A robot lowers a 125 kg truck axle into a washer. Two vees carry its tubes, but nothing yet fixes it lengthwise or stops it rolling. Design the locator that does so; two face each other in each machine, four a year.

Take the axle's centre as datum, x along the axle, z up. The axle's central ring is 480 mm outside and 430 mm in the bore, open below, with its lower face at z = −110. Each locator's back lies against a steel bracket face 90 mm to one side of the axle's centre line. The bracket has two M10 threads at x = ±60, z = −130. A beam below has its top at z = −185. The axle may arrive 18 mm out of place lengthwise. The spray heats everything from 20 to 70 °C, and the machined ring mustn't be scratched.

Sliding contact with a machined ring in hot liquid points to acetal. A flat 20 mm plate, cut by water jet, does the whole job. A laser would set acetal this thick alight and give off formaldehyde.

At 90 mm off centre the ring's bore is √(215² − 90²) = 195.3 mm to each side. The tongue is 193.3 mm, which leaves 2 mm of play. Heating by 50 °C takes about 193 × 0.00011 × 50 = 1.1 mm of that, so it can't jam.

The tongue stands 75 mm above its shoulders. The first 15 mm are parallel and hold the position; above them each side tapers in by 25 mm, which catches an axle that arrives 18 mm out and slides it home.

The shoulders reach x = ±240 and lie 1 mm under the ring. The vees therefore keep the weight, and the axle can roll by only about 0.6°. The foot stands on the beam, and two 11 mm holes take the M10 bolts.

The part in build123d (millimetres):

```python
"""Banjo locator. The tapered tongue draws the axle up to 25 mm into place along its axis; the shoulders keep it from rolling.

Drawn lying flat: y is the height from the axle's centre, and the back, on z = 0, goes against the bracket.
"""

import math
from build123d import *

Z = (0, 0, 1)


def grid(xs, ys, *size):
    return [(x, y, *size) for x in xs for y in ys]


def both(value):
    return (-value, value)


def rect(w, h, x=0, y=0):
    return [(x - w / 2, y - h / 2), (x + w / 2, y - h / 2), (x + w / 2, y + h / 2), (x - w / 2, y + h / 2)]


PART_Z = 1245  # centre line of the axle
DUCT = (60, 60, 3)
CROSSOVER_Z = 1030
REST_T = 20
REST_HOLES = grid(both(60), [-130])
BANJO_D = 480
BANJO_BORE = 430
BANJO_HEIGHT = 220
LOCATOR_Y, LOCATOR_PLAY, TONGUE_PLAY = 90, 1, 2  # two tongues enter the banjo from below, with room to grow in the hot spray


def plate(outline, t, holes=(), windows=(), corner=0):
    """Flat sheet on z = 0. The outline is a polygon or a diameter; holes are (x, y, d), windows (x, y, w, h)."""
    with BuildPart() as part:
        with BuildSketch() as sketch:
            if isinstance(outline, list):
                Polygon(*outline, align=None)
                if corner:
                    fillet(sketch.vertices(), corner)
            else:
                Circle(outline / 2)
        cut_outs = [Wire.make_circle(d / 2, Plane((x, y, 0))) for x, y, d in holes]
        cut_outs += [Wire.make_polygon(rect(w, h, x, y)) for x, y, w, h in windows]
        extrude(Face(sketch.face().outer_wire(), cut_outs), amount=t, dir=Z, clean=False)
    return part.part


foot, shoulder = CROSSOVER_Z + DUCT[1] / 2 - PART_Z, -BANJO_HEIGHT / 2 - LOCATOR_PLAY
tongue = math.sqrt((BANJO_BORE / 2) ** 2 - LOCATOR_Y ** 2) - TONGUE_PLAY
edge = [(BANJO_D / 2, foot), (BANJO_D / 2, shoulder), (tongue, shoulder), (tongue, shoulder + 15), (tongue - 25, shoulder + 75)]

result = plate(edge + [(-x, y) for x, y in edge[::-1]], REST_T, [(x, y, 11) for x, y in REST_HOLES])
```
